Wiring inside a robot arm has to be held still on both sides of each moving joint. One small holder should serve six places in the arm.

- Fixing: two M4 threads, 12 mm apart, in a flat machined seat. Screw heads are 7 mm across.
- The side of the bundle lies in a plane 10.5 mm from the line of the screws, square to the seat.
- It is tied 21 to 23 mm from the seat, above it in some places and past its edge in others. That edge lies 5.5 to 6.5 mm from the line of the screws.
- Bundles are 6 to 16 mm thick. Most run away from the seat; one crosses parallel to it.
- Cable ties are up to 4.8 mm wide.
- The wires tug and twist whenever the joint moves, so nothing may cut their insulation.
- 6,000 a year.

An angle of 2 mm sheet does the job in all six places: turned over, the same piece reaches past the edge of its seat. I laser-cut it from DC01 and make one bend, with an inside radius of 2 mm.

The foot is 17 mm long and 22 mm wide, with two 4.5 mm holes. The heads start 7 mm from the back of the leg, clear of the bend. The leg is 30 mm long, and the wires lie against its back.

Seven millimetres from the tip the leg narrows to a 12 mm waist, 5 mm long, which keeps a tie from sliding when the wires run along the leg. Below it a slot of 7 x 3 mm lets a tie through for the bundle that crosses. Free corners are rounded by 3 mm. Tumbling breaks every edge before zinc plating, since a laser-cut edge would saw into moving insulation.

The model, in OpenSCAD:

```openscad
// Tie bracket.

$fn = 96;
eps = 0.01;

clear_4 = 4.5; // clearance hole of an M4 screw

// bent to a radius of t; the wires are tied to the back of its leg
t = 2;
w = 22;
foot = 17;
leg = 30;
screws = [[-6, 10.5], [6, 10.5]];
corner = 3;

tie_neck = 12; // the waist that the tie goes round
tie_slot = 5;  // its length
tie_back = 7;  // its distance from the tip


// An arc about the bend's centre.
function bend(r, from, to) = [
    for (i = [0 : 24])
        let (a = from + (to - from) * i / 24)
            [2 * t + r * cos(a), 2 * t + r * sin(a)]
];

module slot(length, d) {
    hull()
        for (s = [-1, 1])
            translate([s * (length - d) / 2, 0])
                circle(d = d);
}

// A strip along y with rounded corners at its tip.
module tongue(length) {
    hull() {
        translate([-w / 2, -eps])
            square([w, eps]);
        for (s = [-1, 1])
            translate([s * (w / 2 - corner), length - corner])
                circle(corner);
    }
}

// From the leg's tip: a waist for wires that run along the leg, and a slot for wires that cross it.
module tie_cuts() {
    for (s = [1, -1])
        translate([s * (tie_neck + w) / 2, -tie_back])
            slot(w, tie_slot);
    translate([0, -2 * tie_back])
        slot(tie_slot + 2, 3);
}

// The bent sheet, a little too long at both tips, which the other views trim.
module side_view() {
    polygon(concat(
        [[foot + eps, 0]],
        bend(2 * t, 270, 180),
        [[0, leg + eps], [t, leg + eps]],
        bend(t, 180, 270),
        [[foot + eps, t]]
    ));
}

module foot_view() {
    difference() {
        tongue(foot);
        for (p = screws)
            translate(p)
                circle(d = clear_4);
    }
}

module leg_view() {
    difference() {
        tongue(leg);
        translate([0, leg])
            tie_cuts();
    }
}

module tie_bracket() {
    intersection() {
        rotate([90, 0, 90])
            linear_extrude(w + 2 * eps, center = true)
                side_view();
        translate([0, 0, -eps])
            linear_extrude(leg + 3 * eps)
                foot_view();
        translate([0, foot + 2 * eps, 0])
            rotate([90, 0, 0])
                linear_extrude(foot + 3 * eps)
                    leg_view();
    }
}

tie_bracket();
```
